- Holds a susceptor lift's guide, lead screw and motor head on a levelling bracket.
- Millimetres from the middle pin's axis on the bracket's face; y toward the stem, z up.
- Bracket: slots 12.7 deep at z 0 (6.1 wide) and ±30 (7 wide) take pins. M5 clamp screws at (x, z) (-6.7, 17.5), (-20.3, -43), (0, -43). Thumbscrews press at x 7, z ±45.5. Bracket and base fill x over 10.3, up to z 54.
- Size 12 guide rail: back at y 12.7, z -44 to 46, M3 every 25.
- Screw at y 68.3, in two 8 x 19 x 6 bearings from z 63 up, under a 28 mm cap. Its 18 mm nut rises to z 58.5.
- Isolators, 16 mm, M4: x ±20.3, y 11.3 and 51.3, z 69.
- Three M2.5 screws hold the cap from below, 11.8 from the screw's axis, one of them straight out along y.
- The lower stop's bar hangs under the shelf at z 61, on M3 screws from above at (x, y) (-23.5, 69.8) and (-21.5, 77.8).
- The home switch's plate sits on the shelf's end at y 93.3, on M3 screws at x 8.5 and 24.5, z 64.5.
- A stall puts 0.95 kN between the screw and a stop pin at y 30.8.
- 300 a year; cleanroom, 60 °C.

Rail and bearings must stay square to each other, so the plate that carries the rail and the shelf that carries the bearings are one piece. I mill it from 6061 stock and black anodise it, with the seats masked.

The plate is only 36 mm wide, to pass beside the bracket and base. Above them the shelf widens to 58 mm, because the isolators span 56.6 mm. A 1.5 mm shoulder lines up the rail.

The shelf is 12.5 mm thick at its root and 8 mm over the screw, where the raised nut then clears it by 2.5 mm. One bearing sits in the shelf, on a 2 mm ledge; the cap holds the other.

A stall on the pin bends the plate with 950 × 37.5 = 36 N m. On 36 x 12.7 mm that is about 40 MPa, far below the 276 MPa at which 6061-T6 yields. The inside corners are rounded, 6.5 mm under the shelf and 5 mm at the neck, to suit the cutters.

The part in build123d (millimetres):

```python
"""Column. The brief's datum lies at (-34.5, 28.7, 63.5) here; the axes run the same way."""

from math import cos, radians, sin
from build123d import *

PX = (1, 0, 0)
PY = (0, 1, 0)
NY = (0, -1, 0)
PZ = (0, 0, 1)
NZ = (0, 0, -1)
PITCH = {2.5: 0.45, 3: 0.5, 4: 0.7, 5: 0.8}
CLEAR = {2.5: 2.9, 3: 3.4, 4: 4.5, 5: 5.5}
PRESS = 0.02  # holes for dowels are reamed this much under
AXIS_X = -34.5
SCREW_Y = 97
PLATE = 12.7
PIVOT_Z = 63.5
PIN_SPAN = 30
PIN_Z = (PIVOT_Z - PIN_SPAN, PIVOT_Z + PIN_SPAN)
PIVOT_D, BASE_PIN_D, WEB_PIN_D = 6, 5, 4
BOTTOM_Z = 13.5
WEB_Y = 16
COLUMN_Y = WEB_Y + PLATE
WEB_CLAMPS = [(-41.2, 81), (-54.8, 20.5), (AXIS_X, 20.5)]
SHELF_W, SHELF_END, SHELF_TOP, SHELF_LOW, SHELF_HIGH, SHELF_STEP = 58, 122, 132.5, 120, 124.5, 76
LEFT = AXIS_X - SHELF_W / 2
COLUMN_EDGE, RAIL_Y, NECK_R = -27.5, COLUMN_Y + PLATE, 5
ROOT_R = 6.5  # under the shelf
RAIL_Z = 19.5
RAIL_W = 12
RAIL_SHOULDER = 1.5
RAIL_SCREWS = [(AXIS_X, RAIL_Y, RAIL_Z + 7.5 + 25 * i) for i in range(4)]
STOP_PIN_Y = 59.5  # upper stop
BEARING_D = 19
BEARING_Z = 126.5
CAP_CIRCLE = 11.8
LIP_D = 16
CAP_SEAT_D, CAP_SEAT = 29, 1.5  # the cap reaches down over the lower bearing, which centres it
CARRIAGE_W = 32
CARRIAGE_SIDE = AXIS_X + CARRIAGE_W / 2
FLAG_T = 1
BAR_SCREWS = [(LEFT + 5.5, 98.5), (LEFT + 7.5, 106.5)]  # for the lower stop's bar, as far in from its outer edge as a driver has room beside the bearing cap
SENSOR_X = CARRIAGE_SIDE + FLAG_T / 2
SENSOR_PLATE_SCREWS = [(SENSOR_X + dx, 128) for dx in (-8, 8)]
MOUNT_STUD = 10
MOUNTS = [(AXIS_X + dx, y) for dx in (-20.3, 20.3) for y in (40, 80)]


def ring(radius, angles, centre=(0, 0)):
    return [(centre[0] + radius * cos(radians(a)), centre[1] + radius * sin(radians(a))) for a in angles]


CAP_SCREWS = ring(CAP_CIRCLE, (90, 210, 330), (AXIS_X, SCREW_Y))
ON_FLOOR = (Align.CENTER, Align.CENTER, Align.MIN)


def at(point, way=PZ, turn=0):
    """A place at the point, with its z axis along the way."""
    return Plane(point, x_dir=PY if way[0] else PX, z_dir=way).location * Rot(0, 0, turn)


def bore(mouths, way, d, depth, mode=Mode.SUBTRACT):
    with Locations(*[at(mouth, way) for mouth in mouths]):
        Cylinder(d / 2, depth, align=ON_FLOOR, mode=mode)


def blind_tap(mouths, way, d, depth):
    """A thread, and its pilot hole 2.5 pitches deeper."""
    bore(mouths, way, d, depth)
    bore(mouths, way, d - PITCH[d], depth + 2.5 * PITCH[d])


with BuildPart() as column:
    for back, width in ((RAIL_Y, SHELF_W), (RAIL_Y + RAIL_SHOULDER, (SHELF_W - RAIL_W) / 2)):
        with BuildSketch(Plane.YZ.offset(LEFT)) as side:
            Polygon((COLUMN_Y, BOTTOM_Z), (back, BOTTOM_Z), (back, SHELF_LOW), (SHELF_STEP, SHELF_LOW), (SHELF_STEP + 8, SHELF_HIGH),
                    (SHELF_END, SHELF_HIGH), (SHELF_END, SHELF_TOP), (COLUMN_Y, SHELF_TOP), align=None)
            fillet([side.vertices().sort_by_distance(p)[0] for p in ((back, SHELF_LOW, 0), (SHELF_STEP + 8, SHELF_HIGH, 0))], ROOT_R)
        extrude(amount=width)
    with BuildSketch(Plane.XZ):  # room for the bracket and the base
        with Locations((COLUMN_EDGE, SHELF_LOW)):
            RectangleRounded(SHELF_W, SHELF_LOW, NECK_R, align=(Align.MIN, Align.MAX))
    extrude(amount=-SHELF_STEP, mode=Mode.SUBTRACT)
    bore([(AXIS_X, COLUMN_Y, PIVOT_Z)], PY, PIVOT_D - PRESS, PLATE)
    bore([(AXIS_X, COLUMN_Y, z) for z in PIN_Z], PY, WEB_PIN_D - PRESS, PLATE)
    bore([(x, COLUMN_Y, z) for x, z in WEB_CLAMPS], PY, 5, PLATE + RAIL_SHOULDER)
    blind_tap(RAIL_SCREWS, NY, 3, 7)
    bore([(AXIS_X, STOP_PIN_Y, SHELF_TOP)], NZ, BASE_PIN_D - PRESS, SHELF_TOP - SHELF_LOW)
    bore([(AXIS_X, SCREW_Y, SHELF_TOP)], NZ, CAP_SEAT_D, CAP_SEAT)
    bore([(AXIS_X, SCREW_Y, SHELF_TOP)], NZ, BEARING_D, SHELF_TOP - BEARING_Z)
    bore([(AXIS_X, SCREW_Y, SHELF_TOP)], NZ, LIP_D, PLATE)
    bore([(x, y, SHELF_TOP) for x, y in CAP_SCREWS], NZ, CLEAR[2.5], PLATE)
    bore([(x, y, SHELF_TOP) for x, y in MOUNTS if y > SHELF_STEP], NZ, 4, PLATE)
    blind_tap([(x, y, SHELF_TOP) for x, y in MOUNTS if y < SHELF_STEP], NZ, 4, MOUNT_STUD + 1.5)
    bore([(x, y, SHELF_TOP) for x, y in BAR_SCREWS], NZ, CLEAR[3], PLATE)
    bore([(x, y, SHELF_TOP) for x, y in BAR_SCREWS], NZ, 6, 3.5)
    blind_tap([(x, SHELF_END, z) for x, z in SENSOR_PLATE_SCREWS], NY, 3, 6.5)

result = column.part
```
